This ring stores a toy robot's program as pegs that a child pushes in and pulls out. It has no axle. Datum is its axis and mid-plane. Four hooks hold it, two on each side, at radii 31.5 to 34.1 mm, reaching in to 6.8 mm from the mid-plane; stops 9.2 mm to each side centre it. A 30-tooth gear, module 0.8, drives it at 50.4 mm centres, 4.2 to 8.6 mm to the right, with up to 1.04 N m.

It needs 40 equal places on each of four tracks: 3 mm pegs, 5 mm long, at 28 mm radius in both ends; 2.2 mm pegs, 4.5 mm long, at 37.3 mm radius on the left; and blocks with a 3 by 2.6 mm hole, seated outside at 39.4 mm radius. The end pegs seat 12 mm from the mid-plane, and their lips reach 2 mm into the bore, at 25 mm radius; the 2.2 mm pegs seat 3.6 mm from it, with their backs against the ring at 35.6 mm radius. That keeps both from turning. A start mark, also with a 3 by 2.6 mm hole, sits in the bore in line with one place, from 24.85 to 22.6 mm radius. The space around the ring has a radius of 48.5 mm. Make 60,000 a year.

The centres give 96 teeth. I build the ring outward in layers: a hub 24 mm wide for the end pegs, a groove on each side for the hooks, a flange 18 mm wide between the stops, then a 7 mm rim with the teeth on its right.

The hub runs from a 50 mm bore to 31.5 mm radius, which leaves at least 1.3 mm round the 3 mm holes. Neighbouring holes are 1.4 mm apart. A 2 mm web joins hub and flange, with ten ribs in each groove; they end 1 mm below the hooks.

Holes grip for 2.5 mm and then taper, so the pegs come out again by hand. Studs for the blocks reach 42.5 mm radius. One more stud, in the bore, reaches in to 23.1 mm radius and carries the start mark.

ABS holds press fits and takes bright colours. At 27 N the teeth see about 18 MPa. Everything draws to one side or the other of the mid-plane, so 160 places need no side cores.

The model, in build123d:

```python
"""Coding wheel."""

from functools import cache
from math import acos, copysign, cos, degrees, pi, radians, sin, tan
from build123d import *

def polar(radius, angle, centre=(0, 0)):
    return centre[0] + radius * cos(radians(angle)), centre[1] + radius * sin(radians(angle))


RIB = 1.2
DRAFT, LEAST_DRAFT = 0.7, 0.5
GRIP, LEAD = 2.5, 3  # pegs and sockets are straight for this length, then taper by this angle
COARSE = 0.8
RING_TEETH = 96
ADDENDUM = 1.05
DEDENDUM = 1.3
BACKLASH = 0.14
PLACES = 40
STEP = 360 / PLACES
HUB_RADII, HUB_HALF = (25, 31.5), 12
FLANGE_RADII, FLANGE_HALF, GROOVE_RIBS = (34, 35.6), 9, 10
RIM_RADIUS, RIM_LEVELS, RING_TEETH_END = 39.4, (-3.4, 3.6), -8.4
MARK_RADII = (24.85, 22.6)
STUD_TIP, STUD = 42.5, (3, 2.6)
STEER_HOLES, STEER_PIN, REVERSE_HOLES, REVERSE_PIN = 28, 3, 37.3, 2.2
HOOK_TIP = 6.8


def outline(points):
    """A polygon; a third number rounds its corner."""
    ends = []
    for before, (x, y, *radius), after in zip(points[-1:] + points[:-1], points, points[1:] + points[:1]):
        p = Vector(x, y)
        a, b = ((Vector(*q[:2]) - p).normalized() for q in (before, after))
        half = radians(a.get_angle(b)) / 2
        ends.append([p + a * (radius[0] / tan(half)), p + (a + b).normalized() * radius[0] * (1 / sin(half) - 1), p + b * (radius[0] / tan(half))] if radius else [p])
    edges = []
    for here, there in zip(ends, ends[1:] + ends[:1]):
        edges += [Edge.make_three_point_arc(*here)] if len(here) > 1 else []
        edges.append(Edge.make_line(here[-1], there[0]))
    face = Face(Wire(edges))
    return face if face.normal_at().Z > 0 else -face


def disc(at, d):
    return Face(Wire.make_circle(d / 2, Plane((*at, 0))))


def rectangle(x0, x1, y0, y1, *radius):
    return outline([(x, y, *radius) for x, y in ((x0, y0), (x1, y0), (x1, y1), (x0, y1))])


def toothed(teeth, module=COARSE, shift=0):
    """A spur gear of 20 degrees with a tooth on +X; each flank is one arc through three points of its involute. Root and tip follow half of the shift, which keeps a land on a pinion's tip."""
    pitch = module * teeth / 2
    base, root, tip = pitch * cos(radians(20)), pitch - (DEDENDUM - shift / 2) * module, pitch + (ADDENDUM + shift / 2) * module

    def half(r):
        press = acos(min(base / r, 1))
        return degrees((pi / 2 - BACKLASH + 2 * shift * tan(radians(20))) / teeth + tan(radians(20)) - radians(20) - tan(press) + press)

    edges = []
    for k in range(teeth):
        at = 360 * k / teeth
        rise, fall = ([polar(r, at + way * half(r)) for r in (root, pitch + shift * module / 2, tip)][::-way] for way in (-1, 1))
        edges += [Edge.make_three_point_arc(*rise), Edge.make_line(rise[2], fall[0]), Edge.make_three_point_arc(*fall), Edge.make_line(fall[2], polar(root, at + 360 / teeth - half(root)))]
    return Face(Wire(edges))


def prism(sketch, z0, z1, draft=DRAFT):
    """The sketch, true to size at z0, drawn to z1 with draft."""
    solids = []
    for face in sketch.faces():
        solid = Solid.extrude(Pos(0, 0, z0) * face, (0, 0, z1 - z0))
        walls = [f for f in solid.faces() if abs(f.normal_at().Z) < 0.5]
        solids.append(solid.draft(walls, Plane((0, 0, z0), z_dir=(0, 0, z1 - z0)), draft) if draft else solid)
    return solids[0] if len(solids) == 1 else Compound(solids)


def pad(sketches, z0, z1, draft=DRAFT, mode=Mode.ADD):
    add([prism(sketch, z0, z1, draft) for sketch in (sketches if isinstance(sketches, list) else [sketches])], mode=mode)


def pocket(sketches, z0, z1, draft=DRAFT):
    """Opens at z0 and narrows toward its floor at z1."""
    pad(sketches, z0, z1, draft, Mode.SUBTRACT)


def turned(profile, at=(0, 0), mode=Mode.ADD):
    """A profile of (radius, z) revolved about the upright through at."""
    revolve(Plane((*at, 0), x_dir=(1, 0, 0), z_dir=(0, -1, 0)) * outline(profile), Axis((*at, 0), (0, 0, 1)), mode=mode)


def socket(sketches, z0, z1):
    """Takes a peg; its mouth is at z0."""
    knee = z0 + copysign(GRIP, z1 - z0)
    pocket(sketches, z0, knee, 0)
    pocket(sketches, knee, z1, LEAD)


@cache
def make_coding_wheel():
    """Z points to the left. The hooks enter the grooves between hub and flange; the flange stands out past the heads of the 2.2 mm pegs and the teeth."""
    with BuildPart() as wheel:
        lean = HUB_HALF * tan(radians(DRAFT))
        (bore, hub), (groove, flange), (low, high) = HUB_RADII, FLANGE_RADII, RIM_LEVELS
        half = [(bore + lean, HUB_HALF), (hub - lean, HUB_HALF), (hub, 1), (groove, 1), (groove + 0.1, FLANGE_HALF), (flange - 0.07, FLANGE_HALF, 0.5)]
        turned([(bore, 0), *half, (flange, high), (RIM_RADIUS - 0.05, high), (RIM_RADIUS, 0), (RIM_RADIUS - 0.05, low), (flange, low), *((r, -z, *rest) for r, z, *rest in half[::-1])])
        add(prism(toothed(RING_TEETH), low, RING_TEETH_END, LEAST_DRAFT) - prism(disc((0, 0), groove + flange), low, RING_TEETH_END, 0))
        with PolarLocations(0, GROOVE_RIBS, STEP / 2):
            for way in (-1, 1):
                pad(rectangle(hub - 0.5, groove + 0.5, -RIB / 2, RIB / 2), 0, way * (HOOK_TIP - 1))
        with PolarLocations(0, PLACES, STEP / 2):
            pocket(rectangle(flange + 0.6, RIM_RADIUS + 1, -0.8, 0.8), high, high - 2, LEAD)
        with PolarLocations(0, PLACES):
            pad(rectangle(RIM_RADIUS - 0.5, STUD_TIP, -STUD[0] / 2, STUD[0] / 2), -STUD[1] / 2, STUD[1] / 2, 0)
            socket(disc((STEER_HOLES, 0), STEER_PIN), HUB_HALF, 2)
            socket(disc((STEER_HOLES, 0), STEER_PIN), -HUB_HALF, -2)
            socket(disc((REVERSE_HOLES, 0), REVERSE_PIN), high, high - 5)
        pad(rectangle(MARK_RADII[1] + 0.5, bore + 0.5, -STUD[0] / 2, STUD[0] / 2), -STUD[1] / 2, STUD[1] / 2, 0)
    return wheel.part


result = make_coding_wheel()
```
